- Closes the opening through which fuses are changed in the side of an electric chassis, and carries the handle of the battery isolator.
- Opening: 130 x 80 with 15 mm corners, in an upright 3 mm steel wall. Datum: its middle.
- A flat rubber gasket, 1.5 thick, lies between wall and cover and is to be squeezed to 1.2.
- The handle has an M22 neck with a nut behind. Its axis is 35 forward of the datum, at mid-height, in line with the switch inside.
- Neighbours on the wall: a charge inlet begins 87 to the rear, and a stop button 100 to the front. The wall is flat for 65 above and below.
- Splash and grit; opened by hand tool, now and then.
- 60 a year.

A flat plate is enough here, and flat is what the gasket wants. I use 3 mm 5052 aluminium: it is laser-cut, tumbled and coated, and it doesn't rust where a screwdriver scratches the paint.

The size is a balance between sealing width and the neighbours. At 164 x 114 the cover overlaps the opening by 17 all round, and still keeps 5 from the charge inlet.

Eight M5 screws stand outside the opening: four near the corners, at (±72, ±47), and one midway along each side, at (0, ±48) and (±73, 0). The corner screws alone wouldn't press the gasket midway along the sides. Squeezing solid rubber by a fifth takes about 0.7 MPa if it can spread freely, which is 12 N per mm on a band 17 wide. A band this thin is gripped by the metal on both faces, and takes several times that. Over the 144 between two screws, half the cover (57 x 3, I = 128 mm⁴) would bow 12 x 144⁴ / (384 x 70000 x 128) = 1.5 even with its ends held, and the squeeze is only 0.3. Such a cover would let splash in at the middle of its long sides.

With eight screws the longest span is 72. That alone doesn't save a solid gasket: the bow is still 12 x 72⁴ / (185 x 70000 x 128) = 0.19 with the corners free to tilt, and several times that once the metal grips the rubber. So the gasket is to be closed-cell sponge rubber, which takes only about 0.06 MPa, or 1 N per mm. The bow is then 0.02, and the rubber stays pressed all round. On the corner screws alone, even sponge would bow the cover by 5 x 1 x 144⁴ / (384 x 70000 x 128) = 0.6.

I ask the gasket's designer for that sponge, with eight screw holes of 8. Each takes a steel spacer 1.2 thick, which keeps the screw from crushing the gasket. I ask the wall's designer for four more M5 threads, at (0, ±48) and (±73, 0). They stand 8 from the opening's edge, which leaves room for pressed-in nuts.

A 22.5 hole, 35 forward of the middle, takes the handle's neck. The nut behind it has room inside the opening. Since the handle comes away with the cover, nothing blocks the fuses once it is off.

CAD program (build123d, mm):

```python
"""Service cover."""

from build123d import *

STOP_D = 22.5
SERVICE_COVER = (164, 114)
ISOLATOR_X = 35
SERVICE_SCREWS = [(x, y) for x in (-72, 72) for y in (-47, 47)] + [(0, -48), (0, 48), (-73, 0), (73, 0)]  # near the corners, and midway along each side
COVER_T = 3
X, Y, Z = Vector(1, 0, 0), Vector(0, 1, 0), Vector(0, 0, 1)
BOTTOM = (Align.CENTER, Align.CENTER, Align.MIN)
CLEARANCE = {3: 3.4, 4: 4.5, 5: 5.5, 6: 6.6, 8: 9, 10: 11, 12: 13.5}


def plane(origin=(0, 0, 0), z=Z, x=None):
    """A plane through origin that faces z."""
    z = Vector(z).normalized()
    return Plane(origin=origin, z_dir=z, x_dir=x if x is not None else X - z * z.X if abs(z.X) < 0.9 else Y - z * z.Y)


def at(origin=(0, 0, 0), z=Z, x=None):
    return Location(plane(origin, z, x))


def level(points, z):
    return [(x, y, z) for x, y in points]


def bosses(points, way, d, length, mode=Mode.ADD):
    """Cylinders that start at the points and run along way."""
    with Locations(*(at(p, way) for p in points)):
        Cylinder(d / 2, length, align=BOTTOM, mode=mode)


def holes(points, way, d, depth):
    bosses(points, way, d, depth, Mode.SUBTRACT)


def pad(sketch, on, length, mode=Mode.ADD):
    """Extrudes a sketch from the plane, along its normal."""
    extrude(on * sketch, length, dir=on.z_dir, mode=mode)


def slab(size, r, on, length, mode=Mode.ADD):
    """Extrudes a rounded rectangle that is centred on the plane."""
    with BuildSketch() as sketch:
        RectangleRounded(size[0], size[1], r)
    pad(sketch.sketch, on, length, mode)


with BuildPart() as cover:
    slab(SERVICE_COVER, 8, Plane.XY, COVER_T)
    holes(level(SERVICE_SCREWS, 0), Z, CLEARANCE[5], COVER_T)
    holes([(ISOLATOR_X, 0, 0)], Z, STOP_D, COVER_T)

result = cover.part
```
